The middle bone of a robot finger needs a soft grip that users can renew. The bone's section is 14 mm wide, from 6.2 mm on the palm side to 7 mm on the back, with 2.5 mm corners. Its two joint axes are 38 mm apart. At the inner joint, cheeks of 9 mm radius swing past through 125°, and at the full bend a step under them stands 1 mm off the bone's palm side, for the skin to rest on; at the outer one the bone's own fork ends in a heel of 9.8 mm radius, 18 mm wide. The skin goes on over the inner end before the bearings are fitted, must stay put without glue, and may make the finger at most 22 mm wide. It works indoors against tools and household things; 150 are needed a year.

Silicone is soft, grips well and stretches over the bone's end, which a printed flexible sleeve would do less readily. It is moulded round a mandrel that forms the hollow.

The hollow is 13.7 x 12.9 mm, 0.3 mm under the bone each way, so the stretched skin holds itself. Outside it is at most 18.2 mm wide, flush with the fork. The wall is thickest on the palm side, about 3.7 mm at mid-length, where things are gripped; sides and back have about 2 mm.

Both ends are hollowed to suit the joints. The inner end follows a 9.5 mm radius and clears the round of the swinging cheeks by 0.5 mm. Only its palm edge, 2 to 3 mm thick, touches: over about the last 9° of the bend it is squeezed onto the step under the cheeks, down to 1 mm at the full bend. The outer end follows the heel's 9.8 mm and rests against it, so a pull toward the fingertip cannot shift the skin.

CAD program (build123d, mm):

```python
"""Finger proximal skin."""

import math
from collections import namedtuple
from build123d import *

FINGER_W = 18
SKIN_GRIP = 0.3
SWING_PLAY = 0.5
CHEEK_R = 9
CORE_W, CORE_PALM, CORE_BACK, CORE_R = 14, -6.2, 7, 2.5
FORK_HEEL = 1.5
SKIN_START, SKIN_END, SKIN_R = 6, 6.5, 4.6
Digit = namedtuple("Digit", "length cheek tip_cheek palm back tip_rows tip_core nail")  # nail: y, z, lean, width, length
FINGER = Digit(38, CHEEK_R, 8.3, -9.8, 9,
               [(6, 8.5, -6.2, 7.8, 3.6), (8.5, 8.9, -7.2, 8.2, 3.4), (16, 8.6, -8.6, 8.4, 3), (22.5, 8.1, -8.4, 7.6, 2.7), (26.5, 8, -11.2, 5.9, 2.6),
                (31, 8.1, -14, 2.7, 2.6), (36, 7.9, -15.2, -0.8, 2.6), (40.5, 6.8, -14.2, -3.6, 2.5), (43.5, 4.6, -12.4, -5.6, 2.3), (45, 1, -9.4, -8.2, 2)],
               [(-4, 5), (5.6, 5), (5.6, 22, 12), (-6.4, 42, 1.9), (-12, 38.4, 1.9), (-5.4, 23, 8)], (-3, 40.2, 31, 10, 9.5))
ADD = Mode.ADD
CUT = Mode.SUBTRACT
FAR = 150
HERE = Location()
ACROSS = {"x": (Plane.YZ, Vector(1, 0, 0)), "y": (Plane.XZ, Vector(0, 1, 0)), "z": (Plane.XY, Vector(0, 0, 1))}


def disc(d, *centres):
    with BuildSketch() as sketch:
        with Locations(*(centres or [(0, 0)])):
            Circle(d / 2)
    return sketch.sketch


def patch(u, v, r=0):
    """A rectangle over the spans u and v, with corner radius r."""
    (u0, u1), (v0, v1) = sorted(u), sorted(v)
    with BuildSketch() as sketch:
        with Locations(((u0 + u1) / 2, (v0 + v1) / 2)):
            RectangleRounded(u1 - u0, v1 - v0, r) if r else Rectangle(u1 - u0, v1 - v0)
    return sketch.sketch


def span(size, middle=0):
    return middle - size / 2, middle + size / 2


def slab(sketch, axis, ends, edge=0):
    """The sketch, laid across x (as y, z), y (as x, z) or z (as x, y), and extruded between the two ends; edge rounds both rims."""
    (plane, direction), (start, end) = ACROSS[axis], sorted(ends)
    with BuildPart() as part:
        extrude(sketch.moved(Pos(direction * start) * plane.location), end - start, dir=direction)
        if edge:
            rims = part.edges().group_by(Axis((0, 0, 0), direction))
            fillet(rims[0] + rims[-1], edge)
    return part.part


def pad(sketch, axis, ends, mode=ADD, at=HERE, edge=0):
    add(slab(sketch, axis, ends, edge).moved(at), mode=mode)


def eased(rows, count):
    """Rows at even steps, on curves that pass through the given ones without overshooting them."""
    steps = [math.hypot(b[0] - a[0], max(abs(v - u) for u, v in zip(a[1:-1], b[1:-1]))) for a, b in zip(rows, rows[1:])]
    rates = [[(v - u) / h for u, v in zip(a, b)] for a, b, h in zip(rows, rows[1:], steps)]
    slopes = [rates[0], *([2 * p * q / (p + q) if p * q > 0 else 0 for p, q in zip(a, b)] for a, b in zip(rates, rates[1:])), rates[-1]]
    out = []
    for i in range(count):
        s, k = i * sum(steps) / (count - 1), 0
        while k < len(steps) - 1 and s > steps[k]:
            s, k = s - steps[k], k + 1
        t, h = s / steps[k], steps[k]
        out.append([(1 + 2 * t) * (1 - t) ** 2 * a + t * (1 - t) ** 2 * h * p + t * t * (3 - 2 * t) * b + t * t * (t - 1) * h * q
                    for a, b, p, q in zip(rows[k], rows[k + 1], slopes[k], slopes[k + 1])])
    return out


def rounded_body(rows, count):
    """A loft through rounded rectangles: z, left, right, front, back, radius."""
    with BuildPart() as part:
        loft([patch((x0, x1), (y0, y1), r).moved(Pos(0, 0, z)).face() for z, x0, x1, y0, y1, r in eased(rows, count)])
    return part.part


def link_core(grip=0):
    return patch(span(CORE_W - grip), (CORE_PALM + grip / 2, CORE_BACK - grip / 2), CORE_R - grip / 2)


digit = FINGER

end, half, palm, back = digit.length - SKIN_END, FINGER_W / 2, digit.palm, digit.back
rows = [(z, -w, w, y0, y1, SKIN_R) for z, w, y0, y1 in (
    (SKIN_START, half - 0.2, palm + 1.8, back - 0.2), (SKIN_START + 2.5, half + 0.1, palm + 0.5, back), ((SKIN_START + end) / 2, half - 0.1, palm, back),
    (end - 3.5, half + 0.1, palm + 1.9, back), (end, half - 0.6, CORE_PALM - 0.7, back - 0.3))]
with BuildPart() as part:
    add(rounded_body(rows, 12))
    pad(disc(2 * (digit.cheek + SWING_PLAY)), "x", span(FAR), CUT)
    pad(disc(2 * (digit.tip_cheek + FORK_HEEL), (0, digit.length)), "x", span(FAR), CUT)
    pad(link_core(SKIN_GRIP), "z", span(FAR), CUT)

result = part.part
```
